We need the first gear for the motor of a small solar toy, 200,000 a year. The motor runs at 6,700 rpm with 0.05 mN·m and stalls at 0.1. Measured from the can's front face, its plain 0.8 mm shaft ends at 4.6 mm, a bearing nose 2.2 mm across stands 0.3 mm high, and a fixed rib of the housing waits at 5.0 mm. The gear drives a 39-tooth spur gear at 4.875 to 1 and 9.4 mm centres. That gear has module 0.4, a 20 degree pressure angle and a profile shift of -0.4, with its teeth 2.4 to 3.8 mm from the can. It runs dry, and children fit it without tools or glue.

A ratio of 4.875 against 39 teeth means 8 teeth. So few would be badly undercut, so I shift the profile by +0.4. That removes most of the undercut, and with the wheel's -0.4 it keeps the 9.4 mm centres. A full addendum would bring the shifted teeth to a point, so I cut it to 0.8 of the module, which leaves a tip about 0.16 mm wide.

Acetal runs dry and moulds such small teeth well. The bore is 0.76 mm, 0.04 tight on the shaft, and grip alone carries the 0.1 mN·m. To give that grip length the pinion is 4 mm long, though the wheel's teeth are only 1.4 mm wide. Flush with the shaft's end, it stays 0.3 mm clear of the bearing nose. A 0.15 mm lead-in on the side toward the can lets it start on the shaft, and the bore's last 2.8 mm are straight for the grip. They must be held to ±0.03 mm, so that even the widest bore is still 0.01 mm tight on the shaft.

The part in build123d (millimetres):

```python
"""Motor pinion. Z = 0 is its end toward the motor, 0.6 mm from the can's front face, and Z points away from the can."""

from math import acos, atan2, cos, degrees, pi, radians, sin, tan
from build123d import *

DRAFT, LEAST_DRAFT = 1, 0.7
LAND = 2.8  # a deep seat is straight for this length only, and drafted beyond it
TIGHT = 0.04
LEAD_IN = 0.3  # lead-in chamfers
MODULE, SHIFT, BACKLASH, PINION_DEDENDUM = 0.4, 0.4, 0.05, 1.35
MOTOR_TEETH = 8
LONG_FACE = 4
MOTOR_SHAFT_D = 0.8


def polar(radius, angle, origin=(0, 0)):
    return origin[0] + radius * cos(radians(angle)), origin[1] + radius * sin(radians(angle))


def bearing(a, b):
    return degrees(atan2(b[1] - a[1], b[0] - a[0]))


def shrunk(points, by):
    """The polygon with each side moved inward, counter-clockwise."""
    if sum(a[0] * b[1] - b[0] * a[1] for a, b in zip(points, points[1:] + points[:1])) < 0:
        points = points[::-1]
    moved = []
    for before, corner, after in zip(points[-1:] + points[:-1], points, points[1:] + points[:1]):
        first = bearing(before, corner)
        bend = (bearing(corner, after) - first + 180) % 360 - 180
        moved.append(polar(by / cos(radians(bend / 2)), first + 90 + bend / 2, corner))
    return moved


def outline(points, radius=0, inset=0, plane=Plane.XY):
    """A closed outline of corners. An entry (corner, point) leaves its corner on an arc through that point."""
    sides = [p if isinstance(p[0], tuple) else (p, None) for p in points]
    with BuildSketch(plane) as sketch:
        if any(through for _, through in sides):
            with BuildLine():
                for (start, through), (end, _) in zip(sides, sides[1:] + sides[:1]):
                    ThreePointArc(start, through, end) if through else Line(start, end)
            make_face()
            if inset:
                offset(amount=-inset, kind=Kind.INTERSECTION)
        else:
            Polygon(*shrunk(points, inset), align=None)
        if radius:
            fillet(sketch.vertices(), radius)
    return sketch.sketch


def toothed(count, module, shift, backlash, addendum=1, dedendum=1.25, plane=Plane.XY, size=1):
    """Involute teeth of 20 degrees, the first on +X."""
    pitch, angle = count * module / 2, radians(20)
    base, root, tip = pitch * cos(angle), pitch - module * (dedendum - shift), pitch + module * (addendum + shift)
    thick = (pi / 2 + 2 * shift * tan(angle)) * module - backlash
    flank = [max(root, base), (max(root, base) + tip) / 2, tip]
    half = [degrees(thick / (2 * pitch) + tan(angle) - angle - tan(acos(base / r)) + acos(base / r)) for r in flank]
    with BuildSketch(plane) as sketch:
        with BuildLine():
            for k in range(count):
                middle, following = 360 * k / count, 360 * (k + 1) / count
                rise, fall = ([polar(r * size, middle + way * h) for r, h in zip(flank, half)] for way in (-1, 1))
                gap = [fall[0], polar(flank[0] * size, following - half[0])]
                if root < base:
                    gap[1:1] = [polar(root * size, middle + half[0]), polar(root * size, following - half[0])]
                ThreePointArc(*rise)
                Line(rise[-1], fall[-1])
                ThreePointArc(*fall[::-1])
                Polyline(*gap)
        make_face()
    return sketch.sketch


def slope(height, draft=DRAFT):
    return abs(height) * tan(radians(draft))


def rounds(at, profile, mode=Mode.ADD, plane=Plane.XY):
    """A turned shape along the plane's normal, from (diameter, height) rows."""
    origin = plane.from_local_coords(at)
    points = [(0, profile[0][1]), *((d / 2, z) for d, z in profile), (0, profile[-1][1])]
    revolve(outline(points, plane=Plane(origin, plane.x_dir, -plane.y_dir)), Axis(origin, plane.z_dir), mode=mode)


def bore(at, d, start, end, draft=0, lead=0):
    """A hole from its mouth at start. A deep seat has its size over the last land."""
    way, depth = (1 if end > start else -1), abs(end - start)
    relieved = not draft and depth > LAND + 0.7
    mouth = d + 2 * slope(depth - LAND, LEAST_DRAFT) * relieved
    rows = [(mouth + 2 * lead, start), (mouth, start + way * lead)] if lead else [(mouth, start)]
    rounds(at, [*rows, *[(d, end - way * LAND)] * relieved, (d - 2 * slope(depth, draft), end)], Mode.SUBTRACT)


def pinion_teeth(count, addendum=0.9):
    return toothed(count, MODULE, SHIFT, BACKLASH, addendum, PINION_DEDENDUM)


with BuildPart() as pinion:
    extrude(pinion_teeth(MOTOR_TEETH, 0.8), amount=LONG_FACE)
    bore((0, 0), MOTOR_SHAFT_D - TIGHT, 0, LONG_FACE, lead=LEAD_IN / 2)

result = pinion.part
```
